On a 96 kg tracked mower, one plate a side carries the lower axles between twin wheels. Distances run rearward from the first axle, heights from the axle line.

- 15 mm axles at 0, 179 and 381; an idler axle at 553 that slides 30 forward and 15 back.
- The 30 mm wide beam above has its underside at +65 and runs from −24 to 439.
- Wheels are 125 in diameter, with 42 between each pair. Spacers with 28 mm feet clamp the plate.
- An M10 × 100 hexagon screw (head 16 across flats) pushes the idler back. Its nut and jam nut need a fixed seat near 470 and room for a spanner.
- A 14 mm post for the side cover joins at 465, +37.
- The belt's drive bars pass at −52.
- Side force up to 353 N on the idler, in mud and wet.
- 600 a year.

The sideways load decides this plate. It is laser-cut from 6 mm S355 and welded under the beam. The most stressed section is at the front nut window, where 59 mm of height is left. With the idler fully back, 353 N × 120 mm / 354 mm³ gives 120 MPa in bending; twist adds to it, and S355 leaves room for that.

The road axles have 15.4 mm holes. The idler runs in a slot 16.4 wide, which also holds the 16 mm screw head, so the screw cannot turn. The shank has a slot of 10.5. Between two windows of 16 × 44 a 10 mm tooth remains, and nut and jam nut clamp it from both sides.

The lower edge drops to −38 under the slots to replace the steel that they take out, and still clears the drive bars by 14 mm. The rear end, at 590, clears them only while the idler is less than 15 mm forward. Further in, the bars touch the plate, so that part of the travel is for fitting the slack belt and never for driving. Between the road axles the edge arches up to 25 mm below the beam, which saves weight and lets mud fall out. The long outer edges are brushed to 0.3 mm, since hands reach in here.

The part in CadQuery (millimetres):

```python
"""Axle plate."""

import cadquery as cq

EDGE_BREAK, NOTCH_L = 0.3, 15  # on cut edges that a hand meets, except in short notches
BELT_T, TREAD_H = 8, 9.5
WHEEL_D = 125
AXLE_Z = TREAD_H + BELT_T + WHEEL_D / 2
ROAD_X = (-159, 20, 222)
IDLER_X = 394
CARRIER_T, AXLE_HOLE = 6, 15.4  # the plates that carry the axles
SPACER_FOOT_D = 28
TENSION_IN, TENSION_OUT, TENSION_SCREW_L, TENSION_X = 30, 15, 100, 315  # idler travel, screw, seat of its nut in the gap between two wheels
TENSION_TOOTH, TENSION_SLOT, HEAD_SLOT, SPANNER_WINDOW = 10, 10.5, 16.4, (16, 44, 4)
EYE_R, EYE_CORNER, ARCH_RUN, ARCH_WEB, ARCH_CORNER, BELLY = 22, 16, 55, 25, 20, 38  # outline of the axle plate
RAIL = 50
RAIL_Z = 210
RAIL_LOW = RAIL_Z - RAIL / 2
BEAM_H = 40
BEAM_FRONT = -183
BEAM_LOW = RAIL_LOW - BEAM_H
COVER_BOLTS = [(-59, 157), (122, 168), (306, 117)]


def outline(thickness, *corners):
    """A plate through corners (x, y), or (x, y, radius) where it is rounded."""
    plate = cq.Workplane("XY").polyline([corner[:2] for corner in corners]).close().extrude(thickness)
    for x, y, radius in (corner for corner in corners if len(corner) == 3):
        plate = plate.edges("|Z").edges(cq.selectors.NearestToPointSelector((x, y, thickness / 2))).fillet(radius)
    return plate


TENSION_HEAD_X = IDLER_X - SPACER_FOOT_D / 2 - 6.4  # the head of the M10 screw pushes the feet of both spacers


def axle_plate_blank():
    """Hangs under the track beam, between the twin wheels; y = 0 is the height of the axles, and x = 0 lies 159 behind the first axle, with +x to the rear."""
    top, end = BEAM_LOW - AXLE_Z, IDLER_X + TENSION_OUT + EYE_R
    corners = [(BEAM_FRONT, top), (BEAM_FRONT, -EYE_R, ARCH_CORNER)]
    for front, rear, low in zip(ROAD_X, ROAD_X[1:], (EYE_R, BELLY)):  # an arch between each two axles
        corners += [(front + EYE_R, -EYE_R, EYE_CORNER), (front + ARCH_RUN, top - ARCH_WEB, ARCH_CORNER), (rear - ARCH_RUN, top - ARCH_WEB, ARCH_CORNER), (rear - EYE_R, -low, EYE_CORNER)]
    corners += [(TENSION_X, -BELLY, 2 * ARCH_CORNER), (end, -EYE_R, EYE_R - 4), (end, EYE_R, EYE_R - 4), (COVER_BOLTS[2][0], top, 2 * ARCH_CORNER)]

    window_l, window_h, window_r = SPANNER_WINDOW
    windows = (
        cq.Workplane("XY", origin=(TENSION_X - TENSION_TOOTH / 2, 0, 0))
        .rarray(TENSION_TOOTH + window_l, 1, 2, 1)
        .rect(window_l, window_h)
        .extrude(CARRIER_T)
        .edges("|Z")
        .fillet(window_r)
    )
    plate = (
        outline(CARRIER_T, *corners)
        .pushPoints([(x, 0) for x in ROAD_X])
        .circle(AXLE_HOLE / 2)
        .cutBlind(CARRIER_T)
        .cut(windows)
    )
    # for the shank; for the idler's axle and the screw's head, which can't turn in it
    for start, stop, width in (
        (TENSION_HEAD_X - TENSION_SCREW_L - TENSION_IN + TENSION_SLOT / 4, TENSION_X, TENSION_SLOT),
        (TENSION_X + HEAD_SLOT / 2, IDLER_X + TENSION_OUT, HEAD_SLOT),
    ):
        plate = plate.pushPoints([((start + stop) / 2, 0)]).slot2D(stop - start + width, width).cutBlind(CARRIER_T)
    return plate


result = (
    axle_plate_blank()
    .faces("|Z")
    .edges()
    .filter(lambda edge: edge.Length() > NOTCH_L and not edge.IsClosed())
    .chamfer(EDGE_BREAK)
)
```
